A slim solenoid stands upright on a crane's foot and needs a back support. Measure from the solenoid's axis and the foot's top.

- The winding is 14 mm across and runs from 8 to 101 mm up. Cable ties, 2.5 mm wide and 1 mm thick, hold it to your part and lie between the two, so the support's face belongs 8 mm behind the axis.
- The foot is an ash block, 11 mm thick and 28 mm wide, and ends 21.5 mm behind the axis. Its underside is accessible before the crane is mounted.
- A washer on the plunger comes down to 104 mm; stay below it.

The solenoid weighs under 0.1 kg. The real load is a hand that grabs the top: the vehicle slides at about 15 N. The winding gets warm, up to 60 °C. 120 a year.

The support has to take a screw in its end and ties through its sides, and it stands against a warm coil. Maple suits all three: a planed strip, 11 x 12 mm and 103 mm long, with 1.5 mm rounded edges where hands and ties touch.

Two 3 mm holes cross it at 34 and 93 mm, so the coil is held low and near its top. A tie of 2.5 x 1 mm measures 2.7 mm across its corners and passes.

A pilot hole, 2.1 mm wide and 21 mm deep, runs up the middle of the lower end for a 3 mm screw through the foot, which holds with the glue. It ends well below the first tie hole.

A 15 N push at the top gives 15 x 103 / 242 = 6.4 MPa at the foot, little for maple. Room round the screw and tie holes sets the section.

The part in CadQuery (millimetres):

```python
"""Post. The origin is the middle of its lower end, on the foot's top and 13.5 mm behind the solenoid's axis; x points away from the solenoid."""

import cadquery as cq

pilot = {2.2: 1.7, 2.5: 1.8, 2.9: 2.3, 3: 2.1}
post_w = 11
post_t = 12
post_r = 1.5
post_h = 103
post_pilot_depth = 21
tie_holes = (34, 93)
tie_hole_d = 3

post = (
    cq.Workplane("XY")
    .box(post_w, post_t, post_h, centered=(True, True, False))
    .edges("|Z")
    .fillet(post_r)
)

ties = (
    cq.Workplane("XZ")
    .pushPoints([(0, z) for z in tie_holes])
    .circle(tie_hole_d / 2)
    .extrude(post_t, both=True)
)
pilot_hole = cq.Workplane("XY").circle(pilot[3] / 2).extrude(post_pilot_depth)

result = post.cut(ties).cut(pilot_hole)
```
